Design the closure for the underside of a sealed robot base. It keeps wash water out and carries a small circuit board inside.

Datum: the base's axis and the stand's top, on which the foot rests.
- The base has a recess 177 mm across and 6.2 deep, with a 148 mm opening in its floor.
- In that floor are an O-ring on a 155 mm mean circle and twelve blind M4 threads on a 165 mm circle, the first at 15°.
- Nothing may touch the stand, screw heads included. Button heads are 2.2 high.
- A motor's end hangs 1.9 mm above the recess floor, centred at x = 52.
- The board has four 3.2 mm holes at x −54 and −14, y ±38. It must stand clear of the metal, and its fixings must not let water through.

Air inside may reach 0.25 bar if a tube bursts. We build 800 a year.

A flat disc is enough here, and the motor 1.9 mm above leaves no room for ribs under it anyway. I laser it from 3.42 mm 5052 sheet, which stands up well to wet, and paint it.

The recess limits the thickness, and the pressure asks little of it. Plate and screw head take 3.42 + 2.2 = 5.6 of the 6.2 mm recess, so the heads stay 0.6 off the stand. At 0.25 bar the stress in the middle is about 1.24 × 0.025 × 82.5²/3.42² = 18 MPa, which is low for this alloy.

The disc is 175 mm across, 1 mm clear all round. Its twelve 4.5 mm holes put a screw every 43 mm, outside the O-ring, so the screws themselves need no seals.

For the board I drill four 4.2 mm holes for self-clinching standoffs with blind threads. These close the holes they sit in, which plain screws through the plate wouldn't.

The part in CadQuery (millimetres):

```python
"""Bottom plate. z = 0 is its outer face, 2.78 above the stand's top; z runs up into the base."""

import cadquery as cq

PLATE = 3.42
CLEAR = {3: 3.4, 4: 4.5, 5: 5.5, 6: 6.6, 8: 9.0}
HATCH_RECESS = 177
HATCH_CIRCLE = 165

BOARD_AT = (-34, 0)
BOARD_HOLES = [(x, y) for x in (-20, 20) for y in (-38, 38)]
CLINCH_D = 4.2  # hole of a self-clinching M3 standoff

result = (
    cq.Workplane("XY")
    .circle((HATCH_RECESS - 2) / 2)
    .extrude(PLATE)
    .faces(">Z")
    .workplane(origin=(0, 0, 0))
    .polarArray(HATCH_CIRCLE / 2, 15, 360, 12)
    .hole(CLEAR[4])
    .faces(">Z")
    .workplane(origin=(*BOARD_AT, 0))
    .pushPoints(BOARD_HOLES)
    .hole(CLINCH_D)
)
```
